The output lever of a circuit breaker's spring drive swings about 31° and needs a cushioned stop at both ends of its travel. One crossbar with one buffer serves both.

- Side plates: 5 mm thick, inner faces 95 mm apart, with a 6.6 mm hole in each on the rod's axis.
- Buffer: polyurethane ring, 24 mm outside, 10 mm bore, 18 mm long. It lies against the left plate's inner face.
- The lever is 8 mm thick. Its middle runs 8.5 mm from that face, and its two tails meet the buffer from opposite sides, 37 mm from the lever's pivot.
- At rest an opening spring presses the lever on the buffer with 18 N m. At each end of travel the lever also arrives with a blow.
- The rod also spaces the plates.
- Life 10,000 operations; indoor air, -25 to +40 °C; 1,500 rods a year.

The rod is turned from C45 in one piece and nickel-plated. Its body is 95 mm long between two shoulders, which set the distance between the plates.

Next to the left plate the body is 10.4 mm in diameter for 18 mm. The buffer has a 10 mm bore, so it grips this seat. The step up to 12 mm and the plate keep it from sliding.

The resting load is 18 N m / 37 mm = 490 N. It acts only 8.5 mm from the plate, so the bending moment is small: 490 N x 8.5 x 86.5 / 95 = 3.8 N m, or 34 MPa in the seat. The left M6 end takes most of the force, about 450 N over 20 mm², which is 22 MPa. The blows come on top and have to be tested.

The M6 ends are 15.5 mm long. They reach through the plate, a 1.6 mm washer and a 5.2 mm nut, with 3.7 mm to spare.

The part in build123d (millimetres):

```python
"""Stop rod, along x from the middle between the plates; the left plate's inner face is at x = -47.5."""

from build123d import *

LEAD_IN, EDGE = 0.5, 0.3  # chamfers on a shaft's end, and at a bore's mouth or a plate's edge
INNER = 47.5
POST_D = 12
STOP_ROD_END = 63
BUFFER = (24, 18)
BUFFER_SEAT = 10.4


def stepped(start, *steps, hole=0, lead_in=LEAD_IN):
    """Half the section of a turned piece on the x axis; a step is its diameter and the x at which it ends."""
    corners, x = [(start, hole / 2)], start
    for d, end in steps:
        corners += [(x, d / 2), (end, d / 2)]
        x = end
    with BuildSketch() as section:
        Polygon((x, hole / 2), *dict.fromkeys(corners[::-1]), align=None)
        if lead_in:
            chamfer([section.vertices().group_by(Axis.X)[k].sort_by(Axis.Y)[-1] for k in (0, -1)], lead_in)
        if lead_in and hole:
            chamfer(section.vertices().group_by(Axis.Y)[0], EDGE)
    return section.sketch


with BuildPart() as rod:
    revolve(stepped(-STOP_ROD_END, (6, -INNER), (BUFFER_SEAT, BUFFER[1] - INNER), (POST_D, INNER), (6, STOP_ROD_END)), Axis.X)  # M6 ends, which run out in the plates

result = rod.part
```
